- One of two equal side plates of an elbow bracket that hangs on a parallelogram arm.
- Datum: the upper pivot, x toward the column, z up.
- Two 25 mm pins pass through: the bar's at (0, 0), the link's at (0, -105). The plates' inner faces are 116 mm apart.
- A cross plate, 15 mm thick, stands between them at x = -85 to -70, z = -58 to 54.
- On one of the two, a brake's seat rests on the top edge, at z = 32.
- Worst load: 19.5 kN from the link's pin, up to 40° off the x direction, either way.
- The pins must be parallel, or the bearings wear.
- 120 a year.

The cheek is a flat plate with two pin holes that hands its load to the cross plate. It is laser cut from 12 mm S355. On a 25 mm pin, 19.5 kN give 65 MPa of pressure in the hole.

The holes are reamed after welding, through both cheeks in one pass, because only that keeps the pins parallel.

Round the lower hole the outline leaves 15.5 mm of steel below. From there it slopes up to the cross plate, where the force goes. The front edge stops at the middle of that 15 mm plate, so half its thickness stands out as a ledge for the fillet weld. The top edge is level at z = 32 for the brake's seat. A slot 28 mm wide lies between the holes, about 20 mm or more from either.

CAD program (build123d, mm):

```python
"""Elbow cheek, drawn flat from the upper pivot: y here is the bracket's z, and the thickness runs along z."""

from collections import namedtuple
from build123d import *

UP = (0, 0, 1)
DOWN = (0, 0, -1)
LINK_DROP = 105         # link pivots under the bar's
DISC_T = 6
CALIPER_PLATE_T = 10
CALIPER_FOOT = 47
PIN_D = 25
ELBOW_CHEEK_T = 12
WEB_X, WEB_T = -85, 15
ELBOW_DISC_Z = 86
ELBOW_TOP = ELBOW_DISC_Z + DISC_T / 2 - CALIPER_FOOT - CALIPER_PLATE_T
Drilling = namedtuple("Drilling", "at along d depth blind thread pitch thread_depth reamed", defaults=(False, 0, 0, 0, False))


def drilled(at, along, d, depth, **kind):
    return Drilling(tuple(at), tuple(along), d, depth, **kind)


def drilled_through(points, t, d, **kind):
    return [drilled((x, y, t), DOWN, d, t, **kind) for x, y in points]


def outline(points, plane=Plane.XY):
    """A sketch through corners (x, y) or (x, y, radius)."""
    with BuildSketch(plane) as sketch:
        Polygon(*[p[:2] for p in points], align=None)
        for x, y, *radius in points:
            if radius:
                fillet(sketch.vertices().sort_by_distance((x, y, 0))[0], radius[0])
    return sketch.sketch


def slot(a, b, width, plane=Plane.XY):
    with BuildSketch(plane) as sketch:
        SlotCenterPoint(((a[0] + b[0]) / 2, (a[1] + b[1]) / 2), b, width)
    return sketch.sketch


def cut(sketch, depth):
    extrude(sketch, depth, UP, mode=Mode.SUBTRACT)


def drill(holes):
    """Cuts each hole with its thread and drill point."""
    for h in holes:
        wall = [(h.thread, 0), (h.thread, h.thread_depth)] if h.thread else []
        if h.depth > h.thread_depth:
            wall += [(h.d, h.thread_depth), (h.d, h.depth)]
        axis = Plane(h.at, z_dir=h.along)
        section = outline([(0, 0), *[(d / 2, z) for d, z in wall], (0, h.depth + 0.3 * h.d * h.blind)], Plane(h.at, axis.x_dir, -axis.y_dir))
        revolve(section, Axis(h.at, h.along), mode=Mode.SUBTRACT)


ELBOW_CHEEK_HOLES = drilled_through([(0, 0), (0, -LINK_DROP)], ELBOW_CHEEK_T, PIN_D, reamed=True)

front, low = WEB_X + WEB_T / 2, -LINK_DROP - 28
with BuildPart() as cheek:
    extrude(outline([(front, -64, 10), (-14, low, 28), (32, low, 28), (32, ELBOW_TOP, 12), (front, ELBOW_TOP)]), ELBOW_CHEEK_T, UP)
    cut(slot((-32, -34), (-6, -54), 28), ELBOW_CHEEK_T)
    drill(ELBOW_CHEEK_HOLES)

result = cheek.part
```
